A cable sheave turns on a fixed shaft in the open at sea. At each side a rubber lip seal keeps grease in and salt water out. The seal is too large to run on the shaft itself.

- Shaft: 79.98 mm, stationary, hard chromed.
- Lip seal: for a 100 mm running surface, 12 mm wide. It turns with the sheave and lies 5 to 17 mm from the bearing.
- Between the bearing's inner ring and the frame's side: 27 mm. The part keeps the bearing in place and needs about 0.5 mm of play.
- Water must not creep along the shaft, and the seal's drag must not turn the part.
- 20 a year.

The lip needs a smooth surface that stays free of rust, so this is a ring of stainless steel 316, turned from hollow bar. Its outside is 100 mm for the seal, and it is 26.5 mm long, which leaves the half millimetre of play.

The bore is 80.1 mm and slides over the shaft. That gap would leak, so a groove in the middle of the bore holds an O-ring of 3 mm cord. The groove is 4.15 mm wide with its floor at 84.8 mm. On the shaft this leaves 2.41 mm for the cord, a squeeze of 20%. The same grip stops the ring from turning with the seal, so no key or set screw is needed.

Chamfers of 1 mm at both ends of the bore ease the O-ring into its groove. A chamfer of 4 mm on the shaft's end then opens it as the shaft goes in.

The outside needs more than that for the lip. Chamfers of 1 mm would leave 98 mm at the end, where a seal for 100 mm needs a lead-in from about 94.5 mm, so the lip could catch and tear as the ring is pushed in. Both ends therefore have a lead-in from 94.5 to 100 mm at 30 degrees to the axis, with its edges rounded to 0.5 mm. It is 4.8 mm long, or 4.9 mm with the rounding, and the seal starts 5 mm from the bearing. When the ring moves out by its half millimetre of play, the lead-in reaches 0.4 mm under the seal's edge, and the lip runs further in than that. The end faces reach out to 94 mm, which is enough to hold the bearing's inner ring.

CAD program (FreeCAD, mm):

```python
"""Seal sleeve."""

import FreeCAD as App
import Part
from FreeCAD import Vector

HEAD_PIN = 80
HANGER_Y = 80
SLEEVE_RING = (84.8, 4.15)
SHEAVE_BEARING = (140, 33)
LIP_SEAL = (100, 12)
LEAD_IN = (94.5, 4.8, 0.5)  # for the seal's lip: diameter at the end, length, rounding of its edges
BEARING_SEAT = 20


def half_section(*points):
    """The face that a round piece is revolved from: (diameter, z) corners, (diameter, z, c) chamfered ones."""
    corners, path = [Vector(p[0] / 2, 0, p[1]) for p in points], []
    for k, (point, corner) in enumerate(zip(points, corners)):
        beside = corners[k - 1], corners[(k + 1) % len(points)]
        path += [corner + (b - corner).normalize() * point[2] for b in beside] if len(point) == 3 else [corner]
    return Part.Face(Part.makePolygon(path + path[:1]))


def groove(d, bottom, z, width):
    """The corners of a groove, for a half section that passes it with z rising."""
    return [(d, z), (bottom, z), (bottom, z + width), (d, z + width)]


def grooved_sleeve(inside, outside, length, edge, floor, width):
    """The half section of a sleeve with a groove in the middle of its bore, and a lead-in at both ends of its outside."""
    start, rise = LEAD_IN[:2]
    way = groove(inside, floor, (length - width) / 2, width)
    return half_section((inside, 0, edge), (start, 0), (outside, rise), (outside, length - rise), (start, length), (inside, length, edge), *way[::-1])


SEAL_SLEEVE_L = HANGER_Y - BEARING_SEAT - SHEAVE_BEARING[1] - 0.5


def make_seal_sleeve():
    """An O-ring seals it to the shaft and keeps it from turning with the lip seal."""
    section = grooved_sleeve(HEAD_PIN + 0.1, LIP_SEAL[0], SEAL_SLEEVE_L, 1, *SLEEVE_RING)
    part = section.revolve(Vector(0, 0, 0), Vector(0, 0, 1), 360)
    edges = sorted(part.Edges, key=lambda e: e.Length)[-4:]  # the lead-ins' edges are the four longest
    return part.makeFillet(LEAD_IN[2], edges)


result = make_seal_sleeve()
Part.show(result)
```
